Each end of our underwater robot's dry hull tube needs a flange that seals the tube, takes an end cover and carries the outer frame. We build 40 a year.

Datum: the flange's outer face and the hull axis. The tube's end is 20 mm behind that face; its seat is 159.5 mm in bore and 25 deep, for two O-rings 155 x 2.5. The cover seals on a 143 x 2.5 O-ring and takes six M4 screws at radius 83, at 30, 90, 150 degrees and so on. Its 4 mm dowel stands at radius 83, at 180 degrees.

Frame feet lie flat, 89 mm from the axis, facing 30, 150 and 270 degrees. Each has two M5 screws, 30 mm either side of its middle and 10 mm behind the face.

A chassis disc of 131.4 mm slides through, on rails with 45-degree ends that reach 11 mm into the flange's inner mouth. Outside pressure is 0.5 MPa, in sea water.

The flange must be round for its seals and flat for the frame. I turn it from 6061-T6 and mill a hexagon of 178 mm across flats on its head. That gives the three seats at 89 mm and leaves rounded corners at 194 mm, one of which has room for the dowel.

The spigot is 159.42 mm, a sliding fit in the tube, and 22 mm long, so it ends short of the seat's 25. Its two groove floors are 155.5 mm across, which leaves 2.0 mm for a 2.5 mm cord: 20 per cent squeeze. The face groove is 2 mm deep for the same reason.

The bore is 132 mm, 0.3 mm clear of the disc all round. A 12 mm cone at 45 degrees opens its inner end, so the rails' ends can lie over it, level with the bore.

The head is 20 mm thick, which puts the M5 holes at mid-thickness. All threads are 12 mm deep and blind, so none can leak. Hard anodising alone can't protect it from the sea: beside stainless screws, the aluminium pits wherever the coat is broken. So the twelve threads are masked and stay bare, which bonds the flange through its screws to the robot's zinc anodes, and the screws go in with jointing compound.

The part in build123d (millimetres):

```python
"""Hull flange."""

import functools
import math
from build123d import *

FOOT_SCREW = 30
HULL_SEAT = 159.5
FLANGE_FLAT, FLANGE_D, FLANGE_BORE, FLANGE_HEAD, FLANGE_SPIGOT = 89, 194, 132, 20, 22
FLANGE_LEAD_IN = 12
FLANGE_GROOVES = [-FLANGE_HEAD - 6, -FLANGE_HEAD - 13]  # middles
GROOVE_WIDTH = 3.6
GROOVE_DEPTH = 2
FACE_RING = 143
BOLT_R, BOLT_ANGLES, BOLT_TAP, FOOT_TAP = 83, range(30, 360, 60), 12, 12
DOWEL_SEAT = (4.2, 7)


def polar(r, angle):
    return r * math.cos(math.radians(angle)), r * math.sin(math.radians(angle))


TOP = (Align.CENTER, Align.CENTER, Align.MAX)
CUT = Mode.SUBTRACT


def facing(origin, way):
    """A place whose Z points along way."""
    return Location(Plane(origin=origin, z_dir=way))


def lathe_section(points):
    """Half the section of a turned piece, from (radius, z) corners; a third number rounds that corner."""
    with BuildSketch() as sketch:
        with BuildLine():
            Polyline(*[p[:2] for p in points], close=True)
        make_face()
        for r, z, radius in (p for p in points if len(p) > 2):
            fillet(sketch.vertices().sort_by_distance((r, z, 0))[0], radius)
    return Plane.XZ * sketch.sketch


def groove(r, z, depth, width):
    """The four corners of a groove about z, in the order of rising z; depth is positive outward."""
    return [(r, z - width / 2), (r + depth, z - width / 2), (r + depth, z + width / 2), (r, z + width / 2)]


FOOT_HOLES = [Rot(0, 0, a) * facing((way * FOOT_SCREW, FLANGE_FLAT, -FLANGE_HEAD / 2), (0, 1, 0)) for a in (60, 180, 300) for way in (1, -1)]
BOLTS = [polar(BOLT_R, a) for a in BOLT_ANGLES]
DOWEL_AT = (BOLT_R, 0)


@functools.cache
def make_hull_flange():
    spigot, end, bore = HULL_SEAT / 2 - 0.04, -FLANGE_HEAD - FLANGE_SPIGOT, FLANGE_BORE / 2  # H8/f7 in the tube
    grooves = [p for z in FLANGE_GROOVES[::-1] for p in groove(spigot, z, 0.04 - GROOVE_DEPTH, GROOVE_WIDTH)]
    with BuildPart() as piece:
        revolve(lathe_section([(bore + FLANGE_LEAD_IN, end), (spigot - 0.7, end), (spigot, end + 2), *grooves, (spigot, -FLANGE_HEAD), (FLANGE_D / 2, -FLANGE_HEAD),
                               (FLANGE_D / 2, 0), (bore + 0.5, 0), (bore, -0.5), (bore, end + FLANGE_LEAD_IN)]), Axis.Z)
        with BuildSketch():
            RegularPolygon(FLANGE_FLAT, 6, major_radius=False)
        extrude(amount=end, mode=Mode.INTERSECT)
        with BuildSketch():
            Circle(FACE_RING / 2 + GROOVE_WIDTH)
            Circle(FACE_RING / 2, mode=CUT)
        extrude(amount=-GROOVE_DEPTH, mode=CUT)
        with Locations(*BOLTS):
            Hole(2, BOLT_TAP)
        with Locations((-DOWEL_AT[0], DOWEL_AT[1])):
            Hole(DOWEL_SEAT[0] / 2, DOWEL_SEAT[1])
        with Locations(*FOOT_HOLES):
            Cylinder(2.5, FOOT_TAP, align=TOP, mode=CUT)
    return piece.part


result = make_hull_flange()
```
